Each pole of a circuit breaker is worked by a link, whose steel eye, 12 wide with a 10 mm bore, hangs between two lugs on a common crossbar. Taking the eye's middle as the datum, the lugs' inner faces are 6.3 to either side and their outer faces 12.3, and both have 10 mm eyes. The joint needs a pin on which the link can swing about 40 degrees. It holds about 1 kN while the breaker is closed, and up to 15 kN for an instant when a short circuit throws the contacts open. The pin is put in from one side and must come out again for service. 900 a year.

The 15 kN decides the steel. The eye spreads its load over 12, between lug centres 18.6 apart, so the pin bends with 7500 x 6.3 = 47 N m, and 47,000 / 97 mm³ gives about 490 MPa. Mild steel would bend at the first fault; 42CrMo4 in the heat-treated state carries it. Shear is only 15,000 / (2 x 78) = 96 MPa.

The shank is 9.95, to turn freely in the 10 mm eyes. A head of 14 x 2 stops it at one lug. At the other end a groove, 8 in diameter, takes a spring clip, which a fitter can pull off. The groove begins 24.9 from the head, so the 24.6 over the lugs has 0.3 of play, and it lies outside the loaded length. The pin is turned complete from bar and zinc plated.

The part in CadQuery (millimetres):

```python
"""Lug pin, along z. From under its head, which bears on a lug's outer face: the eye's middle is at z = 12.3."""

import cadquery as cq

RUN = 0.05
END_PLAY = 0.3
PIN_D = 10
EYE_T = 12
LUG_T = 6
LUGS_W = EYE_T + 2 * (LUG_T + END_PLAY)
CLIP = {4: (3.2, 7, 0.6), 6: (5, 11, 0.7), 8: (6, 12, 0.7), 10: (8, 16, 1), 12: (9, 18.5, 1.1), 16: (12, 23, 1.3), 18: (12, 23, 1.3)}  # groove, outside, thickness
PIN_HEAD, PIN_TAIL = 2, 2

d = PIN_D
grip = LUGS_W
groove, _, thickness = CLIP[d]

radius = (d - RUN) / 2
groove_start = grip + END_PLAY
groove_end = groove_start + thickness + RUN
end = groove_end + PIN_TAIL

# The half section of the pin along z, with a groove that takes a DIN 6799 clip
pin = (
    cq.Workplane("XZ")
    .polyline([
        (0, -PIN_HEAD),
        (d / 2 + 2, -PIN_HEAD),
        (d / 2 + 2, 0),
        (radius, 0),
        (radius, groove_start),
        (groove / 2, groove_start),
        (groove / 2, groove_end),
        (radius, groove_end),
        (radius, end - 0.5),
        (radius - 0.5, end),
        (0, end),
    ])
    .close()
    .revolve(360, (0, 0, 0), (0, 1, 0))
)

result = pin
```
